Design a shaft that carries a motor's rotor at one end and the propeller at the other. Four a year. The front runs in oil, the rear stands in sea water.

From the front end, aft: a 6001 bearing (12 bore) at 0 to 8; an M16 × 1.5 nut at 16 to 24; the rotor hub, 20 bore, at 24 to 81, with a 6 × 6 key 32 long centred at 54; a spacer to 90; two 7004 bearings (20 bore) at 90 to 114; the turning half of a 20 mm shaft seal at 120 to 142, and its fixed seat to 150. The propeller hub, 16 bore, begins at 158. A 5 mm cross pin at 164 drives it, and an M6 screw in the shaft's end holds it on.

Peak torque is 32 N m. Thrust is about 600 N, mostly forward.

Sea water at the rear rules out plain steel, so the shaft is 316, turned and then ground where bearings and seal run. It is 200 long.

Diameters fall from a single collar toward both ends, so everything slides on from its own side. The collar is 25 across, from 114 to 120. Forward thrust goes through it into the inner rings of the 7004 pair, and the seal's spring rests on its other face.

Rotor hub, spacer and bearings are clamped between the collar and the nut. The thread ends in an undercut of 13.8, which carries only the nut's pull: torque enters behind it, at the key.

The thinnest section under torque is the 15.96 mm tail: 16 × 32 000 / (π × 15.96³) = 40 MPa, more beside the pin hole. The pin itself shears at 2000 N / 19.6 mm² = 102 MPa.

The key slot is 3.5 deep and has round ends.

The model, in CadQuery:

```python
"""Propeller shaft. It stands along z, which runs from the front end, at z = 214, to the propeller's end, at 414; AFT and PORT point across it."""

import cadquery as cq

UP = (0, 0, 1)
AFT = (1, 0, 0)
PORT = (0, -1, 0)
SHAFT_D = 20
NOSE_BEARING_AT = 214
BEARINGS_AT = 304
SEAL_AT = 334
HUB_AT = 372
DRIVE_PIN_AT = 378
DRIVE_PIN_D = 5
SHAFT_END = 414
MOTOR_RECESS = 223
FRONT_BORE = 12
FRONT_W = 8
BEARING_W = 12
BEARINGS_END = BEARINGS_AT + 2 * BEARING_W
ROTOR_HUB_AT = 238
KEY_AT = 268
KEY_L = 32
KEY_W = 6
KEY_SUNK = 3.5
TAIL_SHAFT_D = 16
CHAMFER = 0.5
TAP_D = 6
TAP_CORE_D = 5
TAP_DEPTH = 16

front_r = FRONT_BORE / 2
shaft_r = SHAFT_D / 2
tail_r = (TAIL_SHAFT_D - 0.04) / 2

# half section: (radius, z)
outline = [
    (0, NOSE_BEARING_AT),
    (front_r - CHAMFER, NOSE_BEARING_AT),
    (front_r, NOSE_BEARING_AT + CHAMFER),
    (front_r, NOSE_BEARING_AT + FRONT_W),
    (7, NOSE_BEARING_AT + FRONT_W),
    (7, MOTOR_RECESS + 1),
    (8, MOTOR_RECESS + 2),
    # groove behind the thread
    (8, ROTOR_HUB_AT + 2),
    (6.9, ROTOR_HUB_AT + 2),
    (6.9, ROTOR_HUB_AT + 5),
    (shaft_r - CHAMFER, ROTOR_HUB_AT + 5),
    (shaft_r, ROTOR_HUB_AT + 5 + CHAMFER),
    (shaft_r, BEARINGS_END),
    (12.5, BEARINGS_END),
    (12.5, SEAL_AT),
    (shaft_r, SEAL_AT),
    (shaft_r, HUB_AT - CHAMFER),
    (shaft_r - CHAMFER, HUB_AT),
    (tail_r, HUB_AT),
    (tail_r, SHAFT_END - CHAMFER),
    (tail_r - CHAMFER, SHAFT_END),
    (0, SHAFT_END),
]
shaft = cq.Workplane("XZ").polyline(outline).close().revolve(360, (0, 0, 0), (0, 1, 0))

keyway = (
    cq.Workplane(cq.Plane((shaft_r - KEY_SUNK, 0, KEY_AT), UP, AFT))
    .slot2D(KEY_L, KEY_W)
    .extrude(KEY_W)
)

drive_pin_hole = (
    cq.Workplane(cq.Plane((0, TAIL_SHAFT_D / 2, DRIVE_PIN_AT), UP, PORT))
    .circle(DRIVE_PIN_D / 2)
    .extrude(TAIL_SHAFT_D + 4)
)

# tapped hole in the propeller's end, with the drill's tip below the thread
tapped_hole = (
    cq.Workplane("XZ", origin=(0, 0, SHAFT_END))
    .polyline([
        (0, 1),
        (TAP_D / 2, 1),
        (TAP_D / 2, -TAP_DEPTH),
        (TAP_CORE_D / 2, -TAP_DEPTH),
        (TAP_CORE_D / 2, -TAP_DEPTH - 2),
        (0, -TAP_DEPTH - 2 - 0.3 * TAP_CORE_D),
    ])
    .close()
    .revolve(360, (0, 0, 0), (0, 1, 0))
)

result = shaft.cut(keyway).cut(drive_pin_hole).cut(tapped_hole)
```
